This gear is also the output shaft of a 180 degree servo; it carries 0.45 N m and a 25 N side load 18.9 mm above the thrust face under it, the datum. Below, it runs on a 5.2 mm post 3.6 high and turns a potentiometer shaft (3 mm, 1.8 across flats from 2.9, tip at 7.0); a nylon pinion (12 teeth, module 0.5, shift +0.3) drives it 11.25 mm away at heights 2 to 7, under a 14.5 mm wheel at 7 to 10; a 6 mm bush guides it from 10.5 to 13. An arm fits a 25-tooth spline, 5.9 across, ending at 18.2 and held by a 2.6 x 8 screw, and fixed stops at heights above 7, from 5.2 mm radius outwards, must catch it 98 degrees each way from the side opposite the pinion; 200,000 a year, greased.

Wheel, shaft, spline and stop in one piece leave no joint in the torque path. The teeth carry up to 55 N on a 4.4 mm face, so the material is PBT-GF30, an unlike partner for the nylon pinion. The 33-tooth wheel is dished to a 1.8 mm web, which avoids a thick disc.

A 5.26 mm socket runs on the post and a 5.94 mm journal in the bush, far enough apart to resist the arm's tilt. A shoulder stops 0.1 mm under the bush. It is 7.5 mm across at its foot, just clear of the overhanging wheel.

The stop lug is 2.6 mm wide and reaches 6.9 mm radius, tied into shoulder and rim. The potentiometer's shaft floats 0.1 mm a side in its slot, and four short ramped ribs grip only its tip, so it turns with the gear without acting as a bearing. The spline's end is chamfered, with a 2.2 mm pilot hole 8.5 deep for the screw.

The part in CadQuery (millimetres):

```python
"""Output gear. z = 0 is its lower face, 0.1 above the thrust face, and the pinion is on +x.

Names in capitals that end in _Z are heights above the servo's base, where the thrust face is at 25.
"""

import math
import cadquery as cq

DRAFT = 0.6
INSIDE_R = 0.4
JOURNAL_PLAY = 0.06  # on the diameter, the output gear on the deck's post and in the bush
END_PLAY = 0.1  # at each thrust face
FLOOR_GAP = 0.3  # past the end of a post, a shaft or the motor
FACE_GAP = 0.6  # between wheels that overlap; end play and tilt take 0.4 of it at most
LEAD_IN = 0.3
GATE_WELL_D, GATE_WELL_DEPTH = 1.3, 0.4  # a pin gate tears off below the face
ROOT_RISE, FULL_ROOT_RISE = 0.25, 0.6  # in modules, from a root's floor to the end of its round; the full one runs into the flanks without a corner


class Stage:
    def __init__(self, module, pinion, wheel, shift, face, backlash, thinning, wheel_root_rise=ROOT_RISE):
        self.module, self.pinion, self.wheel = module, pinion, wheel
        self.shift, self.face = shift, face
        self.backlash, self.thinning = backlash, thinning  # backlash in modules: thinning comes off the pinion's teeth, the rest off the wheel's
        self.wheel_root_rise = wheel_root_rise


STAGE_1 = Stage(0.3, 11, 49, 0.4, 1.2, 0.18, 0)  # the brass pinion takes the finest module that is hobbed
STAGE_2 = Stage(0.3, 10, 50, 0.5, 1.8, 0.15, -0.05, FULL_ROOT_RISE)  # the acetal pinion takes thickness from the glass-filled wheel
STAGE_4 = Stage(0.5, 12, 33, 0.3, 4.4, 0.08, 0.08)
PRESSURE_ANGLE = 20
GEAR_1_Z = 22.8
GEAR_2_Z = GEAR_1_Z + STAGE_1.face + FACE_GAP
GEAR_3_Z = GEAR_2_Z + STAGE_2.face + FACE_GAP
GEAR_RIM = 1.1  # under the teeth's roots
POST_Z = 25.0
POST_JOURNAL_D, POST_JOURNAL_Z = 5.2, 28.6
SPLINE_TEETH, SPLINE_D, SPLINE_ROOT_D = 25, 5.9, 5.4  # 25T servo spline
SPLINE_Z, SPLINE_TOP_Z, SPLINE_CHAMFER = 39.1, 43.2, 0.35
SHAFT_PILOT_D, SHAFT_PILOT_DEPTH, SHAFT_SINK_D = 2.2, 8.5, 3.0  # takes a 2.6 x 8 tapping screw when a link is bolted on
OUTPUT_Z = POST_Z + END_PLAY
OUTPUT_HUB_R, OUTPUT_HUB_H, OUTPUT_WEB, SHOULDER_R, OUTPUT_GATE_R = 4.3, GEAR_3_Z - OUTPUT_Z, 1.8, 3.75, 5.4
LUG_W, LUG_R, LUG_Z = 2.6, 6.9, 34.2
BUSH_ID = 6.0
BUSH_Z = 35.5
JOURNAL_D = BUSH_ID - JOURNAL_PLAY  # pressing the bush in takes about 0.025 of the play
POT_SHAFT_D = 3.0
POT_FLATS = 1.8
POT_SHAFT_Z = 32.0
POT_FLOAT = 0.1  # a side, round the shaft in the output gear's slot
POT_RIB_R, POT_RIB_PITCH, POT_RIB_CRUSH, POT_RIB_L, POT_RIB_RAMP = 0.4, 1.2, 0.015, 1.5, 0.8


def level(z):
    return cq.Workplane("XY", origin=(0, 0, z))


def polar(radius, angle):
    return radius * math.cos(angle), radius * math.sin(angle)


def drafted_disc(radius, start, end, angle=DRAFT, end_r=0):
    """A disc from z = start to z = end that narrows on its way; end_r rounds the edge of its far end."""
    height = abs(end - start)
    end_radius = radius - height * math.tan(math.radians(angle))
    way = cq.Vector(0, 0, math.copysign(1, end - start))
    disc = cq.Workplane(obj=cq.Solid.makeCone(radius, end_radius, height, cq.Vector(0, 0, start), way))
    if end_r:
        disc = disc.faces(">Z" if end > start else "<Z").edges().fillet(end_r)
    return disc


def bore(diameter, start, end, lead_in=LEAD_IN):
    """A bore from its chamfered mouth at z = start to z = end."""
    radius, step = diameter / 2, math.copysign(lead_in, end - start)
    return (
        cq.Workplane("XZ")
        .polyline([(0, start), (radius + lead_in, start), (radius, start + step), (radius, end), (0, end)])
        .close()
        .revolve(360, (0, 0, 0), (0, 1, 0))
    )


def root_radius(module, count, shift):
    return module * (count / 2 - 1.25 + shift)


def tip_radius(module, count, shift):
    return module * (count / 2 + 1 + shift)


def spur_outline(module, count, shift, thinning, phase, root_rise=ROOT_RISE):
    """Involute teeth with round roots. phase 0 puts a tooth on +x, 0.5 a gap."""
    pressure = math.radians(PRESSURE_ANGLE)
    base = module * count / 2 * math.cos(pressure)
    tip = tip_radius(module, count, shift)
    root = root_radius(module, count, shift)
    foot = max(base, root + root_rise * module)

    def half_angle(radius):
        roll = math.acos(base / radius)
        at_pitch = (math.pi / 2 + 2 * shift * math.tan(pressure) - thinning) / count
        return at_pitch + math.tan(pressure) - pressure - math.tan(roll) + roll

    pitch = 2 * math.pi / count
    outline = cq.Workplane("XY").moveTo(*polar(foot, phase * pitch - half_angle(foot)))
    for k in range(count):
        middle = (k + phase) * pitch
        rising, falling = ([polar(r, middle + side * half_angle(r)) for r in (foot, (foot + tip) / 2, tip)] for side in (-1, 1))
        outline = (
            outline.threePointArc(rising[1], rising[2])
            .lineTo(*falling[2])
            .threePointArc(falling[1], falling[0])
            .threePointArc(polar(root, middle + pitch / 2), polar(foot, middle + pitch - half_angle(foot)))
        )
    return outline.close()


def wheel_outline(stage):
    return spur_outline(stage.module, stage.wheel, -stage.shift, stage.backlash - stage.thinning, 0.5, stage.wheel_root_rise)


def rim_radius(stage):
    return root_radius(stage.module, stage.wheel, -stage.shift) - GEAR_RIM


def gate_well(radius, face_z, way):
    """The dimple for a pin gate, at that radius in the face at face_z; way is 1 if it reaches up from there."""
    return drafted_disc(GATE_WELL_D / 2, face_z, face_z + way * GATE_WELL_DEPTH, 10).translate((radius, 0, 0))


def drafted_spline(start, end):
    """The 25 serrations, with a gap on +x: a core with a flat for each gap, and teeth whose flanks run on into it."""
    pitch = 2 * math.pi / SPLINE_TEETH
    core_d = SPLINE_ROOT_D * math.cos(0.1 * pitch) / math.cos(pitch / 2)
    spline = level(start).polygon(SPLINE_TEETH, core_d).extrude(end - start, taper=DRAFT)
    tip_x, tip_y = polar(SPLINE_D / 2, 0.1 * pitch)
    root_x, root_y = polar(SPLINE_ROOT_D / 2, 0.4 * pitch)
    inner_x, inner_y = 2 * root_x - tip_x, 2 * root_y - tip_y
    tooth = (
        level(start)
        .polyline([(inner_x, -inner_y), (tip_x, -tip_y), (tip_x, tip_y), (inner_x, inner_y)])
        .close()
        .extrude(end - start, taper=DRAFT)
    )
    for k in range(SPLINE_TEETH):
        spline = spline.union(tooth.rotate((0, 0, 0), (0, 0, 1), k * 360 / SPLINE_TEETH))
    return spline.rotate((0, 0, 0), (0, 0, 1), 180 / SPLINE_TEETH)


wheel_top = OUTPUT_HUB_H + STAGE_4.face
web_top = OUTPUT_HUB_H + OUTPUT_WEB
socket_top = POST_JOURNAL_Z + FLOOR_GAP - OUTPUT_Z
slot_top = POT_SHAFT_Z + END_PLAY + FLOOR_GAP - OUTPUT_Z
rib_z = POT_SHAFT_Z - POT_RIB_L - OUTPUT_Z
spline_z, top = SPLINE_Z - OUTPUT_Z, SPLINE_TOP_Z - OUTPUT_Z

# Dished wheel on its hub
gear = wheel_outline(STAGE_4).extrude(STAGE_4.face).translate((0, 0, OUTPUT_HUB_H))
gear = gear.cut(drafted_disc(rim_radius(STAGE_4), wheel_top, web_top, 2 * DRAFT, INSIDE_R))
gear = gear.union(drafted_disc(OUTPUT_HUB_R, OUTPUT_HUB_H, 0, end_r=LEAD_IN))
gear = gear.cut(gate_well(OUTPUT_GATE_R, OUTPUT_HUB_H, 1))

# Shoulder under the bush, stop lug and journal
gear = gear.union(drafted_disc(SHOULDER_R, web_top, BUSH_Z - END_PLAY - OUTPUT_Z))
lug = level(web_top).center(-LUG_R / 2, 0).rect(LUG_R, LUG_W).extrude(LUG_Z - OUTPUT_Z - web_top, taper=DRAFT)
gear = gear.union(lug)
gear = gear.union(level(web_top).circle(JOURNAL_D / 2).extrude(spline_z - web_top))

# Spline with a chamfered end and a countersunk screw hole
chamfer_r = SPLINE_D / 2 - SPLINE_CHAMFER
chamfer_cone = cq.Workplane(obj=cq.Solid.makeCone(chamfer_r + top, chamfer_r, top))
gear = gear.union(drafted_spline(spline_z, top).intersect(chamfer_cone))
gear = gear.cut(drafted_disc(SHAFT_PILOT_D / 2, top, top - SHAFT_PILOT_DEPTH))
sink = cq.Solid.makeCone(SHAFT_SINK_D / 2, 0, SHAFT_SINK_D / 2, cq.Vector(0, 0, top), cq.Vector(0, 0, -1))
gear = gear.cut(cq.Workplane(obj=sink))

# Socket for the deck's post
gear = gear.cut(bore(POST_JOURNAL_D + JOURNAL_PLAY, 0, socket_top))

# The potentiometer's shaft floats in its slot; four short ramped ribs turn it by its tip, which can follow the journals' play
slot = (
    level(socket_top)
    .circle(POT_SHAFT_D / 2 + POT_FLOAT)
    .extrude(slot_top - socket_top)
    .intersect(level(socket_top).rect(POT_FLATS + 2 * POT_FLOAT, 2 * POT_SHAFT_D).extrude(slot_top - socket_top))
)
gear = gear.cut(slot)
rib = (
    cq.Workplane("XZ")
    .polyline([
        (0, rib_z - POT_RIB_RAMP),
        (POT_RIB_R / 2, rib_z - POT_RIB_RAMP),
        (POT_RIB_R, rib_z),
        (POT_RIB_R, slot_top),
        (0, slot_top),
    ])
    .close()
    .revolve(360, (0, 0, 0), (0, 1, 0))
    .val()
)
ribs = (
    cq.Workplane("XY")
    .rarray(POT_FLATS + 2 * (POT_RIB_R - POT_RIB_CRUSH), POT_RIB_PITCH, 2, 2)
    .eachpoint(lambda loc: rib.moved(loc))
)
gear = gear.union(ribs)

result = gear
```
